Design the driven member of a vane pump: it carries 13 sliding vanes and takes its drive from a hollow motor shaft. Positions are from the pump's mounting face, positive into the pump.

- Motor: bore 15.9 mm from −8 to −35, with a 4 × 4 × 20 mm key.
- Lip seal for a 16 mm shaft, at the face.
- Two plain bushes, bore 20 mm: 37 to 62 and 97.5 to 122.5.
- Bronze plates with 21.5 mm bores, facing each other at 72 and 87.5. Total end play is 0.04 mm.
- Cam ring, bore 50 mm, up to 2.2 mm off centre; it must not be touched.
- Vanes 1.6 mm thick and 10 mm high, sliding radially to follow the ring.

It turns at 1420 rpm in mineral oil, with 12 N m at most. Delivery pressure, up to 95 bar, pushes sideways on an area of 50 × 15.5 mm. We build 400 a year.

Rotor and shaft are one piece. The slots reach in to radius 12.5 mm and the journal's radius is 10, so only 2.5 mm lies between them and a splined joint has no room.

The side load is 9.5 × 50 × 15.5 = 7.4 kN, half on each bush. Acting 22.5 mm from the rotor's face, 3.7 kN bends the 20 mm journal to about 106 MPa, reversed every turn. Hence 42CrMo4, hardened through, with 0.8 mm radii at the rotor. Torque adds only about 25 MPa at the keyway.

The rotor is 45.4 mm across, which leaves 0.1 mm to the cam ring at its limit, and is ground 15.46 mm wide for the end play. With the ring 2 mm off centre, at least 5.7 mm of each vane stays in its slot.

The slots are 1.63 mm wide. They are wire-cut last, because hardening would spoil their 0.03 mm clearance. The drive end is 15.88 mm, slightly under the 15.97 mm seal diameter, so the seal slides on over it.

The 15.97 mm diameter can't enter the motor's 15.9 mm bore, so it starts at −7, which leaves 1 mm to the bore's mouth and still carries the seal. If it started at −8, right at the mouth, a motor shaft that stands slightly forward would push the rotor against its bronze plate.

The model, in OpenSCAD:

```openscad
// Rotor shaft.

$fn = 96;

SHAFT_OUT = 32;
DRIVE_D = 15.88;
CHAMBER_Z = 62;
PLATE_T = 10;
GAP = 15.5;
END_PLAY = 0.04;
RING_Z = CHAMBER_Z + PLATE_T + GAP / 2;
STACK_END = CHAMBER_Z + 2 * PLATE_T + GAP;
WIDTH = GAP - END_PLAY;
ROTOR_D = 45.4;
VANES = 13;
VANE_T = 1.6;
SLOT_W = VANE_T + 0.03;
SLOT_ROOT = 13.7;
ROOT_HOLE = 2.5;
BUSH_BORE = 20;
BUSH_L = 25;
JOURNAL_D = BUSH_BORE - 0.04;
LIP_D = 15.97;
SHOULDER_R = 0.8;
CENTRE_HOLE = 3;
// 1 mm clear of the motor shaft's end
LIP_Z = -7;
JOURNAL_Z = CHAMBER_Z - BUSH_L - 1;
SHAFT_END = STACK_END + BUSH_L;
// DIN 6885
KEY_W = 4;
KEY_L = 20;
KEY_FLOOR = 5.5;
KEY_Z = -19;

// A round body about z, from its corners as [diameter, z].
module turned(profile) {
    rotate_extrude()
        polygon([for (p = profile) [p[0] / 2, p[1]]]);
}

// Fillet from the journal to the rotor face at z; side is -1 below the rotor, 1 above.
function shoulder(z, side) = [
    for (a = [0 : 5 : 90])
        [JOURNAL_D + 2 * SHOULDER_R * (1 - cos(a)),
         z + side * SHOULDER_R * (1 - sin(a))]
];

function reversed(points) = [for (i = [len(points) - 1 : -1 : 0]) points[i]];

ROTOR_ZS = [RING_Z - WIDTH / 2, RING_Z + WIDTH / 2];
DRIVE_SIDE = [
    [DRIVE_D - 2, -SHAFT_OUT],
    [DRIVE_D, 1 - SHAFT_OUT],
    [DRIVE_D, LIP_Z],
    [LIP_D, LIP_Z],
    [LIP_D, JOURNAL_Z - 4],
    [JOURNAL_D, JOURNAL_Z],
    each shoulder(ROTOR_ZS[0], -1),
    [ROTOR_D, ROTOR_ZS[0]]
];
COVER_SIDE = [
    [JOURNAL_D - 2, SHAFT_END],
    [JOURNAL_D, SHAFT_END - 1],
    each shoulder(ROTOR_ZS[1], 1),
    [ROTOR_D, ROTOR_ZS[1]]
];

module vane_slots() {
    translate([0, 0, RING_Z])
        linear_extrude(GAP, center = true)
            for (k = [0 : VANES - 1])
                rotate(90 + (k + 0.5) * 360 / VANES)
                    translate([SLOT_ROOT, 0]) {
                        translate([0, -SLOT_W / 2])
                            square([ROTOR_D / 2, SLOT_W]);
                        circle(d = ROOT_HOLE);
                    }
}

module keyway() {
    translate([0, KEY_FLOOR, KEY_Z])
        rotate([-90, 0, 0])
            linear_extrude(KEY_W)
                hull()
                    for (s = [-1, 1])
                        translate([0, s * (KEY_L - KEY_W) / 2])
                            circle(d = KEY_W);
}

module shaft() {
    mouth = 2 * CENTRE_HOLE * tan(30);
    difference() {
        turned([
            [0, CENTRE_HOLE - SHAFT_OUT],
            [mouth, -SHAFT_OUT],
            each DRIVE_SIDE,
            each reversed(COVER_SIDE),
            [mouth, SHAFT_END],
            [0, SHAFT_END - CENTRE_HOLE]
        ]);
        vane_slots();
        keyway();
    }
}

shaft();
```
